The oxygen hoses and valves of a cutting carriage are joined by six of these per machine, 18,000 a year.
- Screws onto M12 x 1.25 right-hand, and reaches 9 mm over the threaded end. The thread is 9 mm long on the nipples and 8.5 mm on the valves, with a relief behind it.
- Pulls on a tail with a 10.4 mm collar; when the cone is seated, the collar's back lies 3.5 mm past the threaded end. The tail behind is 8 mm across.
- It must turn freely on the tail.
- On the torch three such joints stand only 22.5 mm apart, centre to centre, and each must be reached with an open spanner.
- Oxygen at 6 bar: no steel, no grease.

The torch's crowded end sets the size. With 14 mm across the flats the corners measure about 16.2 mm, which leaves some 6 mm between neighbours for the spanner's jaw. A 17 mm nut would leave under 3 mm. The price is a wall of only 1 mm between thread and flats. The gas asks little of it: 6 bar on a 10.4 mm collar is about 50 N. The spanner asks far more: 15 N·m on an M12 thread, at a nut factor of 0.2, pulls with about 6.3 kN. Outside the thread the hexagon keeps 57 mm² of brass, so that is 110 MPa, and half-hard C360 yields at 170 MPa or more. The wall holds.

At 18,000 a year it should fall from an automatic lathe complete, so I take hexagon bar in free-cutting brass C360, which is also safe with oxygen. The cutting oil is not, and can ignite in it: every nut is degreased and dried before it is assembled.

Nine millimetres over the threaded end, 3.5 mm to the collar's back and a 2.5 mm floor make 15 mm. The thread is cut 10.3 mm deep so that the cone seats before the thread ends. An 8.2 mm hole in the floor runs freely on the 8 mm tail and still leaves a ring for the collar. Both ends are chamfered over the corners.

The part in FreeCAD (millimetres):

```python
"""Union nut."""

import math
import FreeCAD as App
import Part
from FreeCAD import Vector

Z = Vector(0, 0, 1)


def cos(degrees):
    return math.cos(math.radians(degrees))


UNION = (12, 1.25)


def union_nut(across, length, floor, hole, thread):
    """From its mouth at z = 0; the outside is turned over the corners of the hexagon."""
    corners, core = across / cos(30) + 0.4, round(thread[0] - thread[1] + 0.001, 1)
    outside = [(across, 0), (corners, 0.9), (corners, length - 0.9), (across, length)]
    inside = [(core, 0), (core, length - floor), (hole, length - floor), (hole, length)]
    return outside + inside[::-1]


UNION_HEX = 14
UNION_ON = 9
TAP_OVER = 1.3
UNION_NUT = union_nut(UNION_HEX, 15, 2.5, 8.2, UNION)


def lathed(corners):
    """A turned shape about z: corners (diameter, z)."""
    points = [Vector(d / 2, 0, z) for d, z in corners]
    profile = Part.Face(Part.makePolygon(points + points[:1]))
    # the seam lies at the middle of a flat, clear of the chamfered corners
    return profile.revolve(Vector(0, 0, 0), Z, 360).rotated(Vector(0, 0, 0), Z, 30)


def hexagon(across, z0, z1):
    radius = across / 2 / cos(30)
    points = [
        Vector(radius * math.cos(math.radians(60 * i)), radius * math.sin(math.radians(60 * i)), z0)
        for i in range(6)
    ]
    return Part.Face(Part.makePolygon(points + points[:1])).extrude(Z * (z1 - z0))


across = UNION_HEX
thread = UNION
depth = UNION_ON + TAP_OVER

nut = lathed(UNION_NUT).common(hexagon(across, 0, 15))
nut = nut.cut(Part.makeCylinder(thread[0] / 2, depth))

result = nut.removeSplitter()
Part.show(result)
```
